Four doors lie over the flat front of a nitrogen-filled cabinet, two left-hung and two right-hung. The space inside a door belongs to the gas-tight chamber. Positions count from the centre of the door's front face, x toward the hinge.

- **Room:** 846 mm in height, of which pivots and play take 12; 450 mm from cabinet centre to side. The sealing face lies 30 mm behind the door's front.
- **Gasket:** 10 mm wide, 6.5 mm high when pressed; upright runs centred at x = -209 and 201. Separate angles carry the cross runs.
- **Pivots:** blind bushes, body 9.85 mm, top and bottom at x = 215, 15 mm behind the front.
- **Window:** rubber for 1.2 mm sheet, 326 x 644 mm outside, corners 75 mm, lapping the sheet by 4 mm; centre x = 21.
- **Lock:** body 26 x 110 mm, corners 3 mm, centre x = -166.
- **Cleaning:** 70% isopropanol.
- **Quantity:** 1,200 a year.

One pan serves both hands. The lock and window openings are centred in height and both end walls have a pivot hole, so a right door turned over is a left one.

It is laser-cut and folded from 1.21 mm 304, which suits the window rubber and needs no paint against isopropanol. The corners are welded shut, because chamber gas fills the door.

- **Size:** 834 mm is what the pivots leave of 846. The width of 448 mm leaves 4 mm between a pair. The depth is 30 - 6.5 = 23.5 mm.
- **Lips:** the long sides have lips 28 mm wide. On the hinge side that reaches x = 196, just the gasket's inner edge. The end walls have none: lips on all four sides would have to stop short at the corners to let the punch in, right under the gasket.
- **Openings:** the window's is 318 x 636 mm. Set 21 mm toward the hinge, it leaves 14.8 mm of skin beside the lock's, which has 0.2 mm of play all round.
- **Pivot holes:** 10 mm, which leaves the bushes a narrow gap for silver solder.

CAD program (build123d, mm):

```python
"""Door. One pan serves both hands: turned over, it is the left door. Its lips run to the end walls, and its corners are welded shut."""

from build123d import *

W = 900
T = 1.21
PUNCH_ROOM = 60
RAIL = 30
DOOR_W, DOOR_H, DOOR_D, DOOR_LIP = 448, 834, 23.5, 28
DOOR_X = (W - DOOR_W) / 2
PIVOT_X = 441
PIVOT_Y = RAIL / 2
WINDOW_W, WINDOW_H, WINDOW_R, WINDOW_X = 326, 644, 75, 247  # over the seal
SKIN_LAP = 4
LOCK_X = 60
CASE_W = 26
CASE_H = 110
CASE_R = 3


def folded(points, t=T, r=None):
    """The section of a sheet that is bent along this middle line."""
    with BuildSketch() as section:
        with BuildLine():
            FilletPolyline(points, radius=(r or t) + t / 2)
        trace(line_width=t)
    return section.sketch


def channel(width, depth, lip=0, t=T, r=None):
    """A channel on its back; a positive lip turns inward, a negative one outward."""
    x, y = (width - t) / 2, depth - t / 2
    leg = [(x, t / 2), (x, y), (width / 2 - lip, y)] if lip else [(x, t / 2), (x, depth)]
    return folded([(-u, v) for u, v in reversed(leg)] + leg, t, r)


def pan(width, height, depth, lips=(0, 0), t=T, r=None):
    """A tray on its back with closed, relieved corners. Lips along x stop short, to let the last two bends' punch in."""
    bend = (r or t) + t
    with BuildPart() as p:
        for plane, across, along, lip in zip((Plane.YZ, Plane.XZ), (height, width), (width, height), lips):
            with BuildSketch(plane):
                add(channel(across, depth, lip, t, r))
            extrude(amount=along / 2 - bend, both=True)
            with BuildSketch(plane):
                add(channel(across, depth, lip, t, r))
                Rectangle(2 * across, 2 * bend, mode=Mode.SUBTRACT)
            extrude(amount=along / 2 - t - 0.2, both=True)
            if lip and plane == Plane.YZ:
                with Locations((0, 0, depth)), GridLocations(width, 0, 2, 1):
                    Box(2 * PUNCH_ROOM, height, 2 * bend, mode=Mode.SUBTRACT)
    return p.part


def window(inset):
    """The window's outline, so far inside the seal's outer edge."""
    with BuildSketch() as outline:
        RectangleRounded(WINDOW_W - 2 * inset, WINDOW_H - 2 * inset, WINDOW_R - inset)
    return outline.sketch


with BuildPart() as p:
    add(pan(DOOR_W, DOOR_H, DOOR_D, (0, DOOR_LIP)))
    with BuildSketch():
        with Locations((WINDOW_X - DOOR_X, 0)):
            add(window(SKIN_LAP))
        with Locations((LOCK_X - DOOR_X, 0)):
            RectangleRounded(CASE_W + 0.4, CASE_H + 0.4, CASE_R)
    extrude(amount=T, mode=Mode.SUBTRACT)
    with Locations(Plane.XZ), Locations((PIVOT_X - DOOR_X, PIVOT_Y)):
        Hole(10 / 2)

result = p.part
```
